Where four film-wrapped busbars leave their housing, the opening has to be closed to IP54 and stay closed as the bars warm and cool, at up to 130 °C. Measured from the housing's end plane, the mouth behind it is 24 mm wide and 55 mm high, and free for 10 mm inward. The bars, each 6 x 51 mm with 2.5 mm corner radii, stand side by side and fill its width. In front is a 3 mm end wall, 103 mm high, in two halves that meet on the vertical centre line, with a 28 x 58 mm window. Comb tails 22 mm wide and 2.5 mm thick lie on the pack's top and bottom edges, from the end plane to 8 mm out. The bars start to spread 6.7 mm out. 4,000 openings a year need sealing.

The gaps are uneven: grooves between rounded bar corners, 2 mm over the pack, and a window wider than the bars. A cut gasket would miss the grooves, so I gun in an elastic two-part polyurethane that doesn't slump and let it cure in place, where it bonds and follows the bars' movement. It has to be a grade rated for 130 °C continuous, as ordinary polyurethane sealants stop at about 90 °C.

From outside, the comb tails block the gaps over and under the pack, all but 1 mm at each side. So I lay the first part under the tails and in the mouth before the housing's covers, which close the mouth above and below, go on. The window is filled last, wet on wet.

It reaches 10 mm into the mouth, a long path for water along each groove, and fills the window round the pack and the comb tails. On the outside it is struck off as a 2 mm cap that laps 3 mm past the window's edge.

The end wall's two halves leave a seam above and below the window, so the cap continues along it as a strip 6 mm wide over the full 103 mm. The cap ends 5 mm out, before the bars begin to spread.

The model, in CadQuery:

```python
"""Throat seal. Cured in place: it fills the housing's mouth, the grooves between the bars and the window, and covers the seam between the end wall's halves."""

import cadquery as cq

HEIGHT = 103
POLES = ["L1", "L2", "L3", "N"]  # the four bars, side by side
BAR_W, BAR_T, BAR_EDGE_R = 50, 5, 2
SLEEVE_T = 0.5  # four layers of film
PACK_PITCH = BAR_T + 2 * SLEEVE_T
PACK_T, PACK_H = len(POLES) * PACK_PITCH, BAR_W + 2 * SLEEVE_T
EDGE_GAP = 2
RAIL_H = PACK_H + 2 * EDGE_GAP
RAIL_BACK = PACK_T / 2
MOUTH_R = 1.5  # the mouth's side edges are rounded where the bars leave it
EAR_T = 3
THROAT_W, THROAT_H, THROAT_R = PACK_T + 4, PACK_H + 7, 2  # window round the pack; above and below it the end wall's halves meet
SEAL_DEPTH, SEAL_LAP, SEAL_T = 10, 3, 2  # into the housing; over the end wall, and how thick there
SHELF_T, TAIL_L, TAIL_W = 2.5, 8, 22

mouth = (
    cq.Workplane("XY")
    .moveTo(-SEAL_DEPTH, 0)
    .lineTo(-SEAL_DEPTH, RAIL_BACK)
    .lineTo(-MOUTH_R, RAIL_BACK)
    .tangentArcPoint((0, RAIL_BACK + MOUTH_R), relative=False)
    .lineTo(0, 0)
    .mirrorX()
    .extrude(RAIL_H / 2, both=True)
)
window = cq.Workplane("YZ").rect(THROAT_W, THROAT_H).extrude(EAR_T).edges("|X").fillet(THROAT_R)
lap = (
    cq.Workplane("YZ", origin=(EAR_T, 0, 0))
    .rect(THROAT_W + 2 * SEAL_LAP, THROAT_H + 2 * SEAL_LAP)
    .extrude(SEAL_T)
    .edges("|X")
    .fillet(THROAT_R + SEAL_LAP)
)
seam = cq.Workplane("YZ", origin=(EAR_T, 0, 0)).rect(2 * SEAL_LAP, HEIGHT).extrude(SEAL_T)
seal = mouth.union(window).union(lap).union(seam)

sleeve = (
    cq.Workplane("YZ")
    .rect(PACK_PITCH, PACK_H)
    .extrude(SEAL_DEPTH, both=True)
    .edges("|X")
    .fillet(BAR_EDGE_R + SLEEVE_T)
)
for i in range(len(POLES)):
    seal = seal.cut(sleeve.translate((0, (i - (len(POLES) - 1) / 2) * PACK_PITCH, 0)))

for side in (-1, 1):
    tail = cq.Workplane("XY").box(TAIL_L, TAIL_W, SHELF_T)
    seal = seal.cut(tail.translate((TAIL_L / 2, 0, side * (PACK_H + SHELF_T) / 2)))

result = seal
```
